- A swinging arm that presses an idler pulley against a mower's blade belt.
- Datum: the pivot axis; distances run along the arm.
- Pivot: a pressed-in bronze bush, 25 mm outside and 18 mm long, including a flange of 4 mm. It should stand out on both sides.
- Idler: on an M12 bolt at 110 mm. The belt runs 29 mm above the arm's middle.
- Spring: hooks in at 160 mm, 16 mm to one side, and pulls square to the arm. Its wire is 3.2 mm thick.
- The spring pulls with 175 N at rest and up to 250 N when the arm is swung back. Swing: up to 14 degrees each way.
- Vibration, dust and chopped grass.
- 600 a year.

The belt pushes on the idler with up to 250 x 160 / 110 = 364 N. Since it runs 29 mm above the arm, that twists the arm by 10.6 N m. A twisted arm tilts the pulley and wears the belt, so stiffness sets the thickness. In 10 mm S235 plate the twist is under 0.1 degree, and bending at the idler's hole stays below 10 MPa.

10 mm also suits the bush: it stands out by 4 mm on each side and keeps the plate off its neighbours.

The outline tapers from 42 mm at the pivot to 32 mm at the idler. A small lug, 18 mm wide, surrounds the spring's 6 mm hole and leaves 7 mm of metal outside it, so the hook can reach round the edge.

Laser cutting gives outline and holes without a tool. The pivot hole is then reamed to 25 mm for the press fit, and the hook's hole drilled. The idler's hole is 12.3 mm. The arm is tumbled, which takes off sharp edges, and zinc-plated.

The part in FreeCAD (millimetres):

```python
"""Jockey arm. Pivoted at the origin; the spring hooks into the lug at its tail."""

from math import sin, tan

import FreeCAD as App
import Part
from FreeCAD import Vector

CRANK_T = 10
BUSH_D = 25
JOCKEY_ARM = 110
JOCKEY_TAIL = 160
TAIL_HALF = 16
HOOK_EYE = 6
HOOK_LUG = (18, 10)


def outline(corners):
    """A polygon; a third number rounds that corner."""
    points, edges, ends = [Vector(c[0], c[1], 0) for c in corners], [], []
    for k, p in enumerate(points):
        if len(corners[k]) == 2:
            ends.append((p,))
            continue
        a, b = (points[k - 1] - p).normalize(), (points[(k + 1) % len(points)] - p).normalize()
        half, r = a.getAngle(b) / 2, corners[k][2]
        middle = p + (a + b).normalize() * (r / sin(half) - r)
        ends.append((p + a * (r / tan(half)), middle, p + b * (r / tan(half))))
    for k, corner in enumerate(ends):
        if (ends[k - 1][-1] - corner[0]).Length > 1e-6:
            edges.append(Part.LineSegment(ends[k - 1][-1], corner[0]).toShape())
        if len(corner) == 3:
            edges.append(Part.Arc(*corner).toShape())
    return Part.Face(Part.Wire(edges))


end, w, (wide, reach) = JOCKEY_TAIL + 16, TAIL_HALF, HOOK_LUG
lug = [(JOCKEY_TAIL - wide / 2, -w), (JOCKEY_TAIL - wide / 2, -w - reach, 6), (JOCKEY_TAIL + wide / 2, -w - reach, 6), (JOCKEY_TAIL + wide / 2, -w)]
arm = outline([(-22, -22, 20), (JOCKEY_ARM, -w), *lug, (end, -w, 2), (end, w, 12), (JOCKEY_ARM, w), (-22, 22, 20)]).extrude(Vector(0, 0, CRANK_T))
for d, (x, y) in ((BUSH_D, (0, 0)), (12.3, (JOCKEY_ARM, 0)), (HOOK_EYE, (JOCKEY_TAIL, -w))):
    arm = arm.cut(Part.makeCylinder(d / 2, CRANK_T, Vector(x, y, 0)))

result = arm
Part.show(result)
```
